Hand tongs for a 3.4 kg crucible have two levers that cross on a 6 mm rivet, each with a 6 mm steel rod in front and a soft grip behind; at two per furnace, 6,000 levers are needed a year. From the pivot, the rod's end lies 23.5 mm forward and 6.8 mm to one side, its axis spreading 2.4° outward, and the grip starts 22 mm back and 10.8 mm to the other side, pointing 9° outward, with a pocket 9 × 8.5 mm at its mouth and 92 mm deep that narrows 0.55° a side. Both rods must lie in one plane to enter the crucible's groove, 220 mm from the pivot, where each carries 16.7 N; the tongs open 24°, and a hard squeeze may force each rod at most 4 mm past first touch.

Both rods must share one plane, so each lever is 12 mm thick and its 24 mm boss is milled to 5.95 mm, just under half. Two such laps leave 0.1 mm of play. The same lever, turned over, makes the other half, so one pair of dies serves all 6,000. It is forged from C45 with 5° draft, then the lap is milled and the holes are drilled.

- **Nose:** the rod is brazed into a 6.1 mm socket about 14.5 mm deep. The noses stand 1.2 mm apart when the rods touch the crucible, and meet after each rod is forced about 3.6 mm further.
- **Shoulders:** these meet at 24° and stop the opening.
- **Tang:** 8.5 mm thick, it tapers from 10 to 8.4 mm in width, so the grip has to stretch over it. Two pairs of 0.6 mm beads hold the grip on.
- **Strength:** at the grip's start, 16.7 N × 242 mm on about 112 mm³ gives 36 MPa, which is low for C45. The lap carries about the same.

CAD program (FreeCAD, mm):

```python
"""Tong lever."""

from math import cos, radians, sin, tan

import FreeCAD as App
import Part
from FreeCAD import Vector

JAW_OFFSET = 15
JAW_SPLAY = 2.4
REACH, NOSE_L, NOSE_W, SOCKET_L, SOCKET_D = 220, 38, 13, 14, 6.1
LEVER_T, BOSS_D, LAP_D, LAP_PLAY, PIVOT_HOLE, SHOULDER, TONGS_OPEN = 12, 24, 25, 0.05, 6.1, 16, 24
TANG_AT, TANG_ANGLE, TANG_L, TANG_W, TANG_T, TANG_TAPER = (20, -10.5), -9, 92, 10, 8.5, 0.8
BEADS = (30, 60)
BEAD_RISE = 0.6
JAW_LEG = REACH - NOSE_L + SOCKET_L
CORNER_R = 1.5
DRAFT = tan(radians(5))


def polar(r, angle):
    return r * cos(radians(angle)), r * sin(radians(angle))


# the jaw, the tang and the socket's floor, seen from the lever's pivot
JAW = App.Placement(Vector(-REACH, 0, 0), App.Rotation(Vector(0, 0, 1), -JAW_SPLAY))
TANG = App.Placement(Vector(*TANG_AT), App.Rotation(Vector(0, 0, 1), TANG_ANGLE))
SOCKET = JAW * App.Placement(Vector(JAW_LEG, JAW_OFFSET, 0), App.Rotation(Vector(0, 1, 0), -90))


def rounded_wire(outline, inset, z):
    """A counterclockwise polygon with rounded corners, its sides moved in by inset."""
    points = [Vector(*p) for p in outline]
    arcs = []
    for before, corner, after in zip(points[-1:] + points[:-1], points, points[1:] + points[:1]):
        n1 = Vector(0, 0, 1).cross(corner - before).normalize()
        n2 = Vector(0, 0, 1).cross(after - corner).normalize()
        r = CORNER_R if n1.cross(n2).z > 0 else -CORNER_R  # negative in a hollow corner
        centre = corner + (n1 + n2) * (r / (1 + n1.dot(n2))) + Vector(0, 0, z)
        middle = (n1 + n2).normalize()
        arcs.append([centre - n * (r - inset) for n in (n1, middle, n2)])
    edges = []
    for arc, following in zip(arcs, arcs[1:] + arcs[:1]):
        edges.append(Part.Arc(*arc).toShape())
        edges.append(Part.LineSegment(arc[2], following[0]).toShape())
    return Part.Wire(edges)


def drafted_plate(outline, height):
    wires = [rounded_wire(outline, 0, 0), rounded_wire(outline, height * DRAFT, height)]
    return Part.makeLoft(wires, True, True)


def drafted_disc(radius, height, centre):
    return Part.makeCone(radius, radius - height * DRAFT, height, centre)


def lever_forging():
    stop = polar(SHOULDER, 90 + TONGS_OPEN / 2)  # the shoulders meet when the tongs are wide open
    nose = [(-NOSE_L, 0.6), (-0.1, 0.6), stop, (-14, stop[1]), (-22, NOSE_W), (-NOSE_L, NOSE_W)]  # the noses meet before a hard squeeze sets the jaws
    neck = [(-stop[0], -stop[1]), (TANG_AT[0] - 1, -SHOULDER), (TANG_AT[0] + 1, -5), (10, -2), (0.4, -2)]
    tang = [TANG.multVec(Vector(x, y, 0)) for x, y in ((-6, -TANG_W / 2), (TANG_L, TANG_TAPER - TANG_W / 2), (TANG_L, TANG_W / 2 - TANG_TAPER), (-6, TANG_W / 2))]
    parts = [drafted_plate(outline, thick / 2) for outline, thick in ((nose, LEVER_T), (neck, LEVER_T), (tang, TANG_T))]
    for x in BEADS:  # they keep the grip on
        radius = TANG_W / 2 - TANG_TAPER * x / TANG_L + BEAD_RISE
        parts.append(drafted_disc(radius, TANG_T / 2, TANG.multVec(Vector(x, 0, 0))))
    boss = drafted_disc(BOSS_D / 2, LEVER_T / 2, Vector(0, 0, 0))
    half = boss.multiFuse(parts).removeSplitter()
    return half.fuse(half.mirror(Vector(0, 0, 0), Vector(0, 0, 1))).removeSplitter()


lever = lever_forging()
lever = lever.cut(Part.makeCylinder(LAP_D / 2, LEVER_T, Vector(0, 0, -LAP_PLAY)))
lever = lever.cut(Part.makeCylinder(PIVOT_HOLE / 2, 2 * LEVER_T, Vector(0, 0, -LEVER_T)))

socket = Part.makeCylinder(SOCKET_D / 2, 2 * SOCKET_L)
socket_floor = Part.makeCone(0, SOCKET_D / 2, 0.3 * SOCKET_D, Vector(0, 0, -0.3 * SOCKET_D))
for tool in (socket, socket_floor):
    lever = lever.cut(tool.transformed(SOCKET.toMatrix()))

result = lever.removeSplitter()
Part.show(result)
```
